At the foot of an air spring, an M10 bolt tightened to 20 kN clamps a rod end's ball to one side of an aluminium fork, and this part fills the gap between them. With the fork's inner face as datum, the ball's neck ends 22 mm away in a flat ring of 13 mm outside diameter, on which a soft rubber washer of 28 mm also sits and needs backing; the fork side is 15 mm thick with a 16 mm reamed hole on the bolt's axis. The spring pushes or pulls across the bolt with up to 1.3 kN on this side, indoors, and 600 are needed a year.

The ball's neck presses on a narrow ring, 13 mm outside and 10.5 mm inside, only 46 mm². At 20 kN that is 430 MPa, which would sink into aluminium and into soft steel as well. I turn the part from C45 and quench and temper it to 30 HRC.

At the other end the fork is aluminium, so the foot is wider. The 22 mm body leaves about 145 mm² around the 16 mm hole, or 140 MPa.

A spigot 15.9 mm across and 10 mm long enters the reamed hole. It carries the side load into the fork, so the bolt doesn't have to, and the 0.1 mm of play is room for adhesive. It stops 5 mm short of the far side, so the nut's washer bears on the fork and never on the spigot.

At the ball's end a 28 mm flange, 4 mm thick, backs the rubber washer over almost its full width. Everything is turned around a 10.5 mm bore and then blackened.

CAD program (build123d, mm):

```python
"""Ball spacer."""

from functools import cache
from build123d import *

LEAD_IN = 0.5
SPACER_D, SPACER_BORE, SPACER_H, SPACER_FLANGE_D, SPACER_FLANGE_T = 22, 10.5, 22, 28, 4
SPACER_SEAT, SPACER_SPIGOT = 16, 10  # bonded into one cheek


def outline(points):
    """A face through the points; a third number rounds that corner."""
    with BuildSketch() as sketch:
        with BuildLine():
            Polyline([p[:2] for p in points], close=True)
        make_face()
        for x, y, *radius in points:
            if radius:
                fillet(sketch.vertices().sort_by_distance((x, y, 0))[0], radius[0])
    face = sketch.face()
    return face if face.normal_at().Z > 0 else -face


def spun(profile):
    """Revolves (radius, z) points about z."""
    revolve(Plane.XZ * outline(profile), Axis.Z)


def ball_spacer_profile():
    bore, spigot, outside, flange, under, c = SPACER_BORE / 2, SPACER_SEAT / 2 - 0.05, SPACER_D / 2, SPACER_FLANGE_D / 2, SPACER_H - SPACER_FLANGE_T, LEAD_IN
    return [(bore, -SPACER_SPIGOT), (spigot - c, -SPACER_SPIGOT), (spigot, c - SPACER_SPIGOT), (spigot, 0), (outside - c, 0), (outside, c), (outside, under),
            (flange - c, under), (flange, under + c), (flange, SPACER_H - 1), (flange - 1, SPACER_H), (bore, SPACER_H)]


@cache
def make_ball_spacer():  # z = 0 lies on the cheek that the pivot bolt clamps the ball to
    with BuildPart() as spacer:
        spun(ball_spacer_profile())
    return spacer.part


result = make_ball_spacer()
```
